One crossed roller bearing carries a robot's forearm. This part holds its outer ring in the housing and keeps the grease in.

Datum: the ring's front face, on the roll axis, forward positive. The ring is 120 mm across, in a bore of the same size. The housing's nose is 140 mm across and ends at +2. The shaft through the middle is 90 mm where a seal, 90 × 110 × 8, runs on it, starting at +1. At +16 the shaft widens to a turning collar of 122.

On the right-hand side a fixed bar lies across you, its underside 68 mm from the axis. On top, a 6 mm key must drop into the collar's rim notch and into a matching one of yours to mark zero; the collar's notch begins at 55 mm radius. The joint sees an estimated 650 Nm of tilting moment at worst. Oil mist outside; 300 a year.

The ring must be clamped without slack, so a spigot of 119.9 mm reaches 2.1 mm into a recess 2.0 deep. The flange stays 0.1 off the nose, and all the screws' force goes into the bearing. Face sealant, put on at assembly, closes that gap to grease and oil mist.

Twelve M4 on a 130 mm circle share the moment. The most loaded one sees 4 × 650 / (12 × 0.13) = 1.7 kN, well below what it clamps with. Their heads sink into counterbores 4.5 deep, because the collar's rim, 2 mm in front of the face, would pass them by only 0.5 mm.

The seal sits in a 110 mm bore behind a lip of 94. Bore and spigot are turned in one chucking, so the seal runs true to the bearing. A flat, 67.8 mm from the axis, clears the bar by 0.2. The zero notch is 6 mm wide and 3 deep, and a 4 mm pin hole fixes its angle on the nose.

C45 turned from thick tube is stiff enough to clamp evenly and wastes little metal.

CAD program (CadQuery, mm):

```python
"""J4 retainer. J4 is the roll axis, here Z, forward positive. The brief's datum, the ring's front face, lies at Z = 236; Y points up, and the bar is on the -X side."""

import cadquery as cq

EDGE = 0.5
CLEAR = 4.5  # M4
COUNTERBORE = 8
ZERO_KEY, RIM_NOTCH = 6, 6  # an axis is at zero when a straight key of this width goes into the notches on both sides of its joint
CROSSED_ROLLERS_D, CROSSED_ROLLERS_WIDTH = 120, 16
J4_SEAL_BORE, J4_SEAL_D, J4_SEAL_WIDTH = 90, 110, 8
POCKET_PLAY = 0.1
NOSE = 140
NOSE_END = 238
J4_BEARING_AT = 220
J4_SEAL_AT = 237
RETAINER_FACE = 250
COLLAR = 122
J4_BEARING_END = J4_BEARING_AT + CROSSED_ROLLERS_WIDTH
CLAMP_GAP = 0.1
RETAINER_SUNK = 4.5
RETAINER_DOWEL = 4
STOP_BAR_SEAT = 68
RETAINER_FLAT = STOP_BAR_SEAT - 0.2  # under the stop bar

spigot = (CROSSED_ROLLERS_D - POCKET_PLAY) / 2
flange = NOSE / 2
flange_back = NOSE_END + CLAMP_GAP
seal_seat = J4_SEAL_D / 2
seal_end = J4_SEAL_AT + J4_SEAL_WIDTH
bore = (J4_SEAL_BORE + 4) / 2

# The turned ring, each free edge chamfered
retainer = (
    cq.Workplane("XZ")
    .polyline([
        (spigot - EDGE, J4_BEARING_END),
        (spigot, J4_BEARING_END + EDGE),
        (spigot, flange_back),
        (flange - EDGE, flange_back),
        (flange, flange_back + EDGE),
        (flange, RETAINER_FACE - EDGE),
        (flange - EDGE, RETAINER_FACE),
        (bore + EDGE, RETAINER_FACE),
        (bore, RETAINER_FACE - EDGE),
        (bore, seal_end + EDGE),
        (bore + EDGE, seal_end),
        (seal_seat, seal_end),
        (seal_seat, J4_BEARING_END + EDGE),
        (seal_seat + EDGE, J4_BEARING_END),
    ])
    .close()
    .revolve(360, (0, 0), (0, 1))
)

# The flat under the stop bar
retainer = retainer.cut(
    cq.Workplane("YZ", origin=(-RETAINER_FLAT, 0, RETAINER_FACE)).rect(2 * NOSE, 100).extrude(-10)
)

# Screws, which straddle the X axis, and the dowel that clocks the joint
retainer = (
    retainer.copyWorkplane(cq.Workplane("XY", origin=(0, 0, RETAINER_FACE)))
    .polarArray(130 / 2, 15, 360, 12)
    .cboreHole(CLEAR, COUNTERBORE, RETAINER_SUNK)
    .copyWorkplane(cq.Workplane("XY", origin=(0, 0, RETAINER_FACE)))
    .pushPoints([(0, -65)])
    .hole(RETAINER_DOWEL)
)

# The radial zero notch, which runs out through the rim
notch_start = COLLAR / 2 - RIM_NOTCH
notch_long = NOSE / 2 - notch_start + ZERO_KEY
notch = (
    cq.Workplane("XY", origin=(0, notch_start + notch_long / 2, RETAINER_FACE))
    .slot2D(notch_long, ZERO_KEY, 90)
    .extrude(-3)
)

result = retainer.cut(notch)
```
